A 12 kV breaker on a line pole carries a warning to its crews on the front of its stainless steel cover. This plate bears the wording, which is settled separately.

- Clear field for the wording: at least 60 x 40 mm.
- Neighbours on the cover, measured right and up from the middle of that field:
  - shaft flange, 75 mm across, at (76, 9)
  - shaft flange, 75 mm across, at (-18, 133)
  - sealing plug, 27 mm across, at (-47, -33)
  - indicator plate, its top edge 38 mm below the middle, from 32 mm rightward
- The cover is flat as far as 70 mm to the left.
- The cover is sealed to IP65 and must stay so.
- A lever's pull ring, 64 mm across, hangs 30 mm in front of the cover at (9, 0); a hook stick works it from the ground.
- Outdoors in sun and rain, -40 to +40 °C.
- 3,000 a year.

The wording needs 60 x 40 mm, so a plate of 66 x 48 mm leaves a border of 3 mm at the sides and 4 mm above and below. It stands 5.5 mm clear of the nearer shaft flange and about 4 mm clear of the plug.

It has no holes. It is bonded on, because every rivet would pierce a cover that has to stay sealed.

I laser-cut it from 1 mm brass C260. A plain rectangle at 3,000 a year needs no die. The yellow metal stands out against bare stainless steel, but only while it is bright: in sun and rain a coat of clear varnish lasts a few years, and then the brass turns brown behind the wording. Before it is made, the plate must change to 1 mm aluminium 5052 with a yellow polyester powder coat for outdoor use; its outline stays as drawn. The corners are rounded to 2 mm and the edges tumbled, so that a stray hook doesn't catch on them.

The part in CadQuery (millimetres):

```python
"""Warning plate."""

import cadquery as cq

TAG_T = 1
WARNING_PLATE = (66, 48)

size = WARNING_PLATE
thickness = TAG_T
corner = 2

result = (
    cq.Workplane("XY")
    .rect(*size)
    .extrude(thickness)
    .edges("|Z")
    .fillet(corner)
)
```
